- A seat for a small ranging radio on top of a vehicle's handrail.
- Datum: top of a level steel tube, 48.3 diameter; x square to the tube, plus away from the vehicle. This part is welded to the tube.
- Radio: 110 x 60 base, long side along x, 135 g with its aerial. Two M4 screws on its long middle line, 5 outward and 40 inward of its middle, driven from above.
- The tube has a butt weld 40 mm along from the pad's middle, which must stay uncovered.
- Little should stick out beyond the tube. People reach over the rail from inside.
- Rain, knocks. 80 a year.

The radio weighs next to nothing; the pad is sized by its base and by the elbows that will hit it. It is 4 mm S235, which welds to the steel tube and holds an M4 thread without a nut.

The top is 130 x 70, with a 5 mm border along the radio's sides. It reaches only 20 mm outward of the tube's middle line, less than the tube's own radius, and 110 inward. The radio's middle then lies at x -45 and its screws at -40 and -85, both beside the tube, so their ends meet no steel below.

At 70 wide, the pad ends 5 mm short of the tube's butt weld.

The inner end is folded down to 32 mm below the tube's top, with a 6 mm inside radius. An arm reaching over the rail meets a round bend there, not the end of a plate. The piece is small enough to tumble, which breaks its other edges.

The model, in CadQuery:

```python
"""Sensor pad."""

import cadquery as cq

BRACKET_BEND = 6
PAD_L, PAD_W, PAD_SHEET, PAD_OUT = 130, 70, 4, 20
SENSOR_SCREW_X = (-85, -40)

back = PAD_OUT - PAD_L

pad = (
    cq.Workplane("XZ")
    .polyline([
        (PAD_OUT, PAD_SHEET),
        (back, PAD_SHEET),
        (back, -32),
        (back + PAD_SHEET, -32),
        (back + PAD_SHEET, 0),
        (PAD_OUT, 0),
    ])
    .close()
    .extrude(PAD_W / 2, both=True)
)

# the bend, inside and outside
pad = pad.edges(cq.selectors.NearestToPointSelector((back + PAD_SHEET, 0, 0))).fillet(BRACKET_BEND)
pad = pad.edges(cq.selectors.NearestToPointSelector((back, 0, PAD_SHEET))).fillet(BRACKET_BEND + PAD_SHEET)

pad = (
    pad.faces(">Z")
    .workplane(origin=(0, 0, PAD_SHEET))
    .pushPoints([(x, 0) for x in SENSOR_SCREW_X])
    .hole(4, PAD_SHEET)  # M4
)

result = pad
```
